- Fixes a lithium pouch cell to the floor of a toy drone's body and cushions it when the toy is caught or hits a wall.
- The cell weighs 7.7 g and is 10 mm thick. Its underside is flat over 12 x 23 mm, with rounded edges beyond.
- The floor is flat and smooth plastic. Sensor collars leave a clear strip 14.2 mm wide under the cell.
- A circuit board lies 11.9 mm above the floor. The cell swells with age and must keep some room below the board.
- The toy also lands upside down, so the cell must not come loose.
- One per toy, 200,000 a year.

Between floor and board there are 11.9 mm, and the cell takes 10. A 1 mm pad leaves 0.9 mm free above the cell, and the foam itself gives way as the cell swells.

The pad is foam with adhesive on both faces, so it is cushion and fastening in one and needs no clip or strap. It is cut from strip with a steel-rule die, which suits a plain flat shape.

At 20 x 12 mm it covers nearly all of the cell's flat underside and stays off the rounded edges, where it wouldn't stick. It also keeps 1.1 mm clear of the collars on each side. The cell's weight is only 0.08 N on 240 mm² of adhesive, which leaves a wide margin for knocks. Corners of 1 mm radius are less apt to peel than sharp ones.

The part in build123d (millimetres):

```python
"""Cell pad."""

from build123d import *

PAD_L, PAD_W, PAD_T, PAD_CORNER = 20, 12, 1, 1  # under the cell

with BuildPart() as pad:
    with BuildSketch():
        RectangleRounded(PAD_L, PAD_W, PAD_CORNER)
    extrude(amount=PAD_T)

result = pad.part
```
